Design the rotating flange at the end of a painting robot's wrist. The paint tool bolts to it, and the hoses run through it.

Measure along its axis from the point where the last two axes cross. The tool face is at 124 mm: 116 mm pilot, six M6 and two 4 mm pins on a 102 mm circle. A crossed-roller bearing, 90 × 106 × 8, sits at 72 to 80 mm, clamped from behind by a ring nut M90 × 1. A seal rubs on a 95 mm diameter at 92 mm; the fixed ring that holds it ends at 102 mm. The driving bevel gear has an 80 mm hub that enters from behind, from 44 to 61.5 mm, with two keys 5 × 3 × 12 and a groove for two M4 set screws at 57.5 mm. Hoses need 66 mm clear. To set the joint's zero, a gauge with two pins drops into two 4 mm holes, 5 mm deep: one in the fixed ring's rim at 95 mm, and one in this flange's rim at 110 mm, in line with one of the tool's pins.

The tool weighs 15 kg, with its centre of gravity 100 mm ahead of the face. Drive torque is 57 N m, 175 peak. Thinner washes over it daily. Quantity: 150 a year.

Thinner and wet paint reach this part, and a seal rubs on it. Stainless 420 resists the washing and can be hardened, so one piece serves as tool face, seal track and bearing seat. It is turned from tube, since the middle must be open anyway, and the track and seats are ground in line.

The bore is 70 mm, wider than the hoses need. At the rear it opens to an 80 mm socket for the gear hub, with two keyways and a relief groove in which the slotting tool runs out. Two M4 holes through the socket wall reach the gear's groove.

The bearing's inner ring is clamped between the step at 80 mm and the nut, whose thread lies at 64 to 70 mm. At rest the tool tilts the bearing with 147 N × 0.148 m = 22 N m.

The front disc runs from 105 to 124 mm and clears the fixed ring by 3 mm. Its 19 mm keep the M6 holes blind, so thinner cannot creep through them to the seal.

CAD program (CadQuery, mm):

```python
"""Tool flange."""

import cadquery as cq

FLANGE_FACE = 124
LEAD_IN = 0.5  # chamfer at each seat and shoulder
SNUG = 0.02

BEVEL_BACK = 44
BEVEL_HUB = 80
SOCKET_END = 64  # of the bore for the gear's hub
WRIST_BORE = 70
FLANGE_BEARING_AT = 72
FLANGE_SEAL = (95, 92)
TOOL_PILOT, TOOL_CIRCLE = 116, 102
THREAD_D, THREAD_END, THREAD_FLOOR = 90, 70, 88.4
KEYWAY_WIDTH, KEYWAY_ACROSS = 5 + SNUG, 82.6
GEAR_SCREW_ANGLES = (-45, 45)


def spun(points):
    """A solid of revolution about Z from (diameter, z) points."""
    return (
        cq.Workplane("XZ")
        .polyline([(d / 2, z) for d, z in points])
        .close()
        .revolve(360, (0, 0, 0), (0, 1, 0))
    )


def drilled(d, depth):
    """Drilled depth deep, to the lips of a 118 degree point."""
    return spun([(0, 0.01), (d, 0.01), (d, -depth), (0, -depth - 0.3 * d)]).val()


def tapped(d, thread, pitch):
    """Tapped d over thread, with the drilled hole running two pitches deeper."""
    drill = d - pitch
    depth = thread + 2 * pitch
    return spun([
        (0, 0.01), (d, 0.01), (d, -thread), (drill, -thread),
        (drill, -depth), (0, -depth - 0.3 * drill),
    ]).val()


c = LEAD_IN
bearing = 90 + SNUG
seal = FLANGE_SEAL[0]
pilot = TOOL_PILOT - 0.02
groove = KEYWAY_ACROSS + 0.6

flange = spun([
    # outside, with the relief in which the thread runs out
    (88 - 2 * c, BEVEL_BACK), (88, BEVEL_BACK + c),
    (88, 64), (THREAD_D - 2 * c, 64), (THREAD_D, 64 + c),
    (THREAD_D, THREAD_END), (THREAD_FLOOR, THREAD_END),
    (THREAD_FLOOR, FLANGE_BEARING_AT), (bearing, FLANGE_BEARING_AT),
    (bearing, 80), (seal - 2 * c, 80), (seal, 80 + c),
    (seal, 105), (pilot - 2 * c, 105), (pilot, 105 + c),
    (pilot, FLANGE_FACE - c), (pilot - 2 * c, FLANGE_FACE),
    # inside, with the groove in which the slotting tool runs out
    (WRIST_BORE + 2 * c, FLANGE_FACE), (WRIST_BORE, FLANGE_FACE - c),
    (WRIST_BORE, SOCKET_END + c), (WRIST_BORE + 2 * c, SOCKET_END),
    (BEVEL_HUB, SOCKET_END), (BEVEL_HUB, SOCKET_END - 0.5),
    (groove, SOCKET_END - 0.5), (groove, SOCKET_END - 3.5),
    (BEVEL_HUB, SOCKET_END - 3.5),
    (BEVEL_HUB, BEVEL_BACK + c), (BEVEL_HUB + 2 * c, BEVEL_BACK),
])

# Two keyways in a hub, on +Y and -Y.
flange = flange.cut(
    cq.Workplane("XY", origin=(0, 0, BEVEL_BACK))
    .rect(KEYWAY_WIDTH, KEYWAY_ACROSS)
    .extrude(SOCKET_END - 2 - BEVEL_BACK)
)

# Tool screws and pins
tool_screw = tapped(6, 12, 1)
tool_pin = drilled(4, 10)
face = cq.Workplane("XY", origin=(0, 0, FLANGE_FACE))
flange = flange.cut(
    face.polarArray(TOOL_CIRCLE / 2, 30, 360, 6)
    .eachpoint(lambda loc: tool_screw.moved(loc), True)
)
flange = flange.cut(
    face.polarArray(TOOL_CIRCLE / 2, 0, 360, 2)
    .eachpoint(lambda loc: tool_pin.moved(loc), True)
)

# Home hole, for a gauge pin
home = cq.Plane(origin=(-TOOL_PILOT / 2, 0, 110), xDir=(0, 1, 0), normal=(-1, 0, 0))
flange = flange.cut(cq.Workplane(obj=drilled(4, 5).moved(cq.Location(home))))

# Gear screws, through the hub
gear_screw = cq.Workplane("YZ", origin=(38.5, 0, 57.5)).circle(4 / 2).extrude(6)
for angle in GEAR_SCREW_ANGLES:
    flange = flange.cut(gear_screw.rotate((0, 0, 0), (0, 0, 1), angle))

result = flange
```
